One shaft carries everything that turns in a servo motor. Stations are in mm behind the mounting face.

| Neighbour | Bore | Station |
|---|---|---|
| Customer's coupling: 19 h6 x 35, M6 centre to DIN 332 DS | 19 | -35 to 0 |
| Optional seal | 20 | 0.5 to 4.5 |
| Front bearing | 20 | 7 to 21 |
| Rotor pack with end plates, pressed | 22 | 22.5 to 61.5 |
| Brake hub, pressed | 20 | 67.4 to 74.4 |
| Rear bearing, then a 15 x 1 retaining ring | 15 | 92.6 to 103.6 |
| Encoder magnet's holder: 9 mm stem, 6 long | | from 105.8 |

- Rotor pack and hub have inward keys 3.88 mm wide, reaching to 8.6 mm from the axis.
- The front bearing goes on from the front; all parts behind it go on from the rear.
- Loads: 400 N across the middle of the coupling seat, 6 N m, 3,000 rpm.
- 5,000 a year.

The load is modest. With bearing centres at 14 and 98.1 mm, 400 N bends the shaft by 12.6 N m at the front bearing, or 16 MPa at 20 mm. Plain C45 is enough. It is turned from both ends, and the seats are ground between centres so that they share one axis.

A 26 mm collar, only 1.5 mm wide, is the shoulder for both the front bearing and the rotor pack. Behind it the diameters fall step by step: 22.04, 21.44, 20.04, 19.4 and 15 mm. Each part slides freely to its own seat, and the extra 0.04 mm gives the press fits.

One 4 mm keyway serves pack and hub, so they line up. Its floor lies 8.3 mm from the axis. That is outside the 7.5 mm radius of the rear bearing's seat, so the cutter runs out without touching it.

The shoulders for the coupling, both bearings, the pack and the hub have relief grooves 1.1 mm wide and 0.2 mm deep. Without them at the pack's shoulder at 22.5 mm and the hub's at 67.4 mm, the grinding wheel would leave a fillet there that can hold end plate and hub off their faces. These two grooves run from the shoulder rearward, down to 21.64 and 19.64 mm. They leave the hub 5.9 mm of its press seat and the front end plate 0.9 mm, which is enough for a plate that also lies between collar and pack. The tail has a 9 mm hole, 7 mm deep, for the magnet's holder.

The model, in FreeCAD:

```python
"""Shaft."""

from math import radians, tan

import FreeCAD as App
import Part
from FreeCAD import Vector

LEAD_IN = 0.5
FLANGE_T = 10
FRONT_BEARING, FRONT_BEARING_AT = (20, 47, 14), 7  # 6204: bore, outside, width; its outer ring is free to slide
HOUSING_L = 62
SHIELD_AT = FLANGE_T + HOUSING_L
BRAKE_SEAT = 20.5
REAR_BEARING, END_PLAY = (15, 35, 11), 0.1  # 6202: it locates the rotor; its outer ring has this end play
REAR_BEARING_AT = SHIELD_AT + BRAKE_SEAT + END_PLAY
CORE_AT, LAMINATION_T, LAMINATIONS = 24.5, 0.35, 100
CORE_L = LAMINATION_T * LAMINATIONS
BALANCE_T = 2
PRESS = 0.04  # interference of the rotor's parts on the shaft
SHAFT_D, SHAFT_L, SHAFT_THREAD, SHAFT_DRILL = 19, 35, 16, 21
CENTRE_D, CENTRE_CONE_D, CENTRE_NECK_D, CENTRE_NECK_L = 10.5, 9.6, 6.4, 5
COLLAR_SHAFT_D, CORE_SEAT_D, HUB_SEAT_D, BRAKE_NECK_D = 26, 22, 20, 19.4
SHAFT_RING_D = 14.3
SHAFT_GROOVE_W = 1.1
SHAFT_RING_EDGE = 1.1
KEYWAY_W = 4
KEYWAY_FLOOR = 8.3
TAIL_HOLE, TAIL_HOLE_L, TAIL_DRILL = 9, 7, 9
SHAFT_RING_AT = REAR_BEARING_AT + REAR_BEARING[2]
SHAFT_END = SHAFT_RING_AT + SHAFT_GROOVE_W + SHAFT_RING_EDGE
BRAKE_L = 14.3
AIR_GAP = 0.2
PLATE_T = 2.8
HUB_L = 7
HUB_CLEAR = 0.8
BRAKE_AT = SHIELD_AT + BRAKE_SEAT - BRAKE_L
ARMATURE_AT = BRAKE_AT - AIR_GAP - PLATE_T
HUB_AT = ARMATURE_AT - HUB_CLEAR - HUB_L


def half_section(points):
    """A profile of (radius, z) points, ready to revolve about Z."""
    corners = [Vector(r, 0, z) for r, z in points]
    return Part.Face(Part.makePolygon(corners + corners[:1]))


def turned(points):
    """The solid of revolution about Z of a profile of (radius, z) points."""
    return half_section(points).revolve(Vector(0, 0, 0), Vector(0, 0, 1), 360)


def drilled(d, depth, point=140):
    """A blind hole from z = 0 along -Z, with the drill's point."""
    return turned([(0, 0), (0, -depth - d / 2 / tan(radians(point / 2))), (d / 2, -depth), (d / 2, 0)])


FACING_FRONT = App.Rotation(Vector(1, 0, 0), 180)


def shaft_profile():
    """The outside from tip to tail, as (radius, station)."""
    end, seat, collar, core, hub, neck, tail = (d / 2 for d in (SHAFT_D, FRONT_BEARING[0], COLLAR_SHAFT_D, CORE_SEAT_D + PRESS, HUB_SEAT_D + PRESS, BRAKE_NECK_D, REAR_BEARING[0]))
    shoulder, pack, c = FRONT_BEARING_AT + FRONT_BEARING[2], CORE_AT - BALANCE_T, LEAD_IN
    pack_end = CORE_AT + CORE_L + BALANCE_T + 0.5
    return [(end - c, -SHAFT_L), (end, -SHAFT_L + c), (end, 0), (seat - 0.3, 0), (seat, c), (seat, shoulder), (collar, shoulder), (collar, pack), (core, pack), (core, pack_end), (core - 0.3, pack_end + 1),
            (core - 0.3, HUB_AT), (hub, HUB_AT), (hub, HUB_AT + HUB_L + 0.3), (neck, HUB_AT + HUB_L + 1.3), (neck, REAR_BEARING_AT), (tail, REAR_BEARING_AT), (tail, SHAFT_END - c), (tail - c, SHAFT_END)]


def shaft_reliefs():
    """Grooves as (station of the near flank, diameter): a relief at each ground shoulder, and the retaining ring's."""
    shoulder = FRONT_BEARING_AT + FRONT_BEARING[2]
    return [(-SHAFT_GROOVE_W, SHAFT_D - 0.4), (shoulder - SHAFT_GROOVE_W, FRONT_BEARING[0] - 0.4), (CORE_AT - BALANCE_T, CORE_SEAT_D + PRESS - 0.4), (HUB_AT, HUB_SEAT_D + PRESS - 0.4),
            (REAR_BEARING_AT, REAR_BEARING[0] - 0.4), (SHAFT_RING_AT, SHAFT_RING_D)]


guard = (CENTRE_D - CENTRE_CONE_D) / 2 / tan(radians(60))
cone = guard + (CENTRE_CONE_D - CENTRE_NECK_D) / 2 / tan(radians(30))

shaft = turned([(0, -SHAFT_L), *shaft_profile(), (0, SHAFT_END)])
for station, d in shaft_reliefs():
    base = Vector(0, 0, station)
    ring = Part.makeCylinder(d / 2 + 1, SHAFT_GROOVE_W, base).cut(Part.makeCylinder(d / 2, SHAFT_GROOVE_W, base))
    shaft = shaft.cut(ring)
shaft = shaft.removeSplitter()

# threaded centre hole in the tip
centre = turned([(r, z - SHAFT_L) for r, z in ((0, 0), (CENTRE_D / 2, 0), (CENTRE_CONE_D / 2, guard), (CENTRE_NECK_D / 2, cone), (CENTRE_NECK_D / 2, CENTRE_NECK_L), (3, CENTRE_NECK_L + 0.1), (3, SHAFT_THREAD), (0, SHAFT_THREAD))])
shaft = shaft.cut(centre)
tip = App.Placement(Vector(0, 0, -SHAFT_L), FACING_FRONT)
shaft = shaft.cut(drilled(5, SHAFT_DRILL).transformed(tip.toMatrix()))

# countersunk hole in the tail
tail_end, down = Vector(0, 0, SHAFT_END), Vector(0, 0, -1)
shaft = shaft.cut(drilled(TAIL_HOLE - 0.2, TAIL_DRILL).translated(tail_end))
shaft = shaft.cut(Part.makeCylinder(TAIL_HOLE / 2, TAIL_HOLE_L, tail_end, down))
shaft = shaft.cut(Part.makeCone(TAIL_HOLE / 2 + 0.6, TAIL_HOLE / 2, 0.6 / tan(radians(30)), tail_end, down))
shaft = shaft.removeSplitter()

# keyway, with round ends
w, z1, z2 = KEYWAY_W / 2, CORE_AT, REAR_BEARING_AT + KEYWAY_W
a, b = Vector(KEYWAY_FLOOR, -w, z1), Vector(KEYWAY_FLOOR, w, z1)
c, d = Vector(KEYWAY_FLOOR, w, z2), Vector(KEYWAY_FLOOR, -w, z2)
slot = Part.Wire([
    Part.Arc(a, Vector(KEYWAY_FLOOR, 0, z1 - w), b).toShape(),
    Part.LineSegment(b, c).toShape(),
    Part.Arc(c, Vector(KEYWAY_FLOOR, 0, z2 + w), d).toShape(),
    Part.LineSegment(d, a).toShape(),
])
shaft = shaft.cut(Part.Face(slot).extrude(Vector(5, 0, 0)))

result = shaft.removeSplitter()
Part.show(result)
```
